A robot's forearm rolls ±270° under its elbow, and seven leads pass through the middle of that joint. This part shields them from gears and grease, and turns with the forearm. Datum: the elbow's lower face, z downward along the roll axis.
- The reducer's hollow is Ø29 and ends at z 42. Its input turns round the part at up to 3,600 rpm.
- The forearm has a Ø50 bore from z 43.2 to 60, which is the only place to hold the part. Above it, from z 42, a Ø54 recess takes an O-ring that lies round the part.
- A shaft seal, 28 × 38 × 7, sits in the elbow from z −44 to −37. The wall behind it ends at z −50.
- A plastic liner, Ø25 outside, goes in from the elbow end, and a rubber bush for a Ø25 hole from the other.
- Roll speed is 72 rpm.
- 500 a year.

Held at one end only, the tube must run true over more than 90 mm, with 0.5 mm between it and the spinning input. So the holding end is a solid head, 17.8 mm long, pressed into the forearm's bore with 0.06 mm on Ø50. The head starts at z 42.2, just clear of the reducer's output, so that it also backs the O-ring.

The tube is Ø28 outside for the seal and Ø25 inside for liner and bush. That leaves a 1.5 mm wall, enough for a part that carries only leads. It runs to z −51, 1 mm past the elbow's wall, so the liner's mouth is outside the grease. The ends are chamfered for seal, liner and bush.

I turn it from C45 hollow bar. The bore is reamed, because a raw bore would vary by more than the liner's press fit. The Ø28 and Ø50 are ground. At 72 rpm the seal rubs at only 0.1 m/s, so the track can stay soft.

CAD program (CadQuery, mm):

```python
"""J4 sleeve."""

import cadquery as cq

LEAD = 0.5
SLEEVE_PRESS = 0.06


class J4:
    seat = -106
    out = 42
    back = -50
    sleeve = 28
    sleeve_bore = 25
    sleeve_head = 50


class FORE:
    plate = -166


J4_SLEEVE_ENDS = (J4.back - 1, J4.seat - FORE.plate)

(end, top), bore, skin, head, neck = J4_SLEEVE_ENDS, J4.sleeve_bore / 2, J4.sleeve / 2, (J4.sleeve_head + SLEEVE_PRESS) / 2, J4.out + 0.2

profile = [
    (bore + 0.3, end),
    (skin - 0.6, end),
    (skin, end + 2),
    (skin, neck),
    (head, neck),
    (head, top - LEAD),
    (head - LEAD, top),
    (bore + LEAD, top),
    (bore, top - LEAD),
    (bore, end + 0.3),
]

result = cq.Workplane("XZ").polyline(profile).close().revolve(360, (0, 0, 0), (0, 1, 0))
```
